When a customer swaps a position switch on our gripper, the new one should slide down its slot and end up where the old one was. We need a small adjustable stop for that, 1,500 a year.

The slot is a 4.2 mm round channel in anodised aluminium, its axis 1.6 below the surface, open to the outside through a mouth 3.4 wide. The stop enters from the slot's end. The switch is 4 mm round and is pushed against it by hand, nothing more. The customer must be able to fix it anywhere along the slot, from outside, with a small screwdriver. Nothing may stand above the surface. Dry hall, 5 to 60 °C.

The only force is a fingertip's push, so plastic does, and it won't scratch the anodised slot. Acetal slides well and takes a tapped thread.

The section is a 4 mm round with a 3.2 mm neck. With the screw facing out, the round can't leave through the 3.4 mm mouth. The neck alone doesn't keep a loose stop from rolling: from a neck corner through the axis to the far side it measures 4.06 mm, and the slot is 4.2. So the customer puts the stop in with its screw facing out, turns the screw until its tip touches the floor and the stop only just slides, and then moves it. That holds the neck in the mouth, and the screw keeps facing out. To shift the stop later, the customer loosens the screw no further than that. A slotted M2 x 3 set screw goes right through, bears on the slot's floor and jacks the stop up against the lips. It then rises 0.18 mm, and because the neck's face is 1.3 mm above the axis, it ends 0.12 mm below the surface. A face at 1.4 mm would leave 0.02 mm, too little for a moulded part: a round of 3.95 mm rises 0.23 mm, and its face would stand 0.03 mm proud. At 1.3 mm that round still ends 0.07 mm below the surface. The price is that the stop measures 3.3 mm from face to far side, and the mouth is 3.4 mm wide, so a loose one that rolls a quarter turn drops out. The gripper's manual must therefore say how far to loosen the screw.

A length of 5 mm keeps it from tilting. I mould it with the parting along its axis, where the round is widest, so both halves draw freely. A core leaves the hole, which is then tapped M2.

CAD program (FreeCAD, mm):

```python
"""Sensor stop. Lies along y with its screw along z; the screw jacks it against the lips of the slot."""

import math

import FreeCAD as App
import Part
from FreeCAD import Vector

STOP_D = 4
STOP_NECK = 3.2
STOP_L = 5
STOP_FACE = 1.3  # keeps the jacked stop below the surface, even with a round 0.05 undersize

# The neck's sides leave the round at this height
x = STOP_NECK / 2
y = -STOP_L / 2
z = math.sqrt((STOP_D / 2) ** 2 - x ** 2)

round_edge = Part.Arc(Vector(x, y, z), Vector(0, y, -STOP_D / 2), Vector(-x, y, z)).toShape()
neck = Part.makePolygon([
    Vector(-x, y, z),
    Vector(-x, y, STOP_FACE),
    Vector(x, y, STOP_FACE),
    Vector(x, y, z),
])
profile = Part.Face(Part.Wire([round_edge] + neck.Edges))
stop = profile.extrude(Vector(0, STOP_L, 0))

hole = Part.makeCylinder(2 / 2, STOP_D, Vector(0, 0, STOP_FACE), Vector(0, 0, -1))
stop = stop.cut(hole)

result = stop
Part.show(result)
```
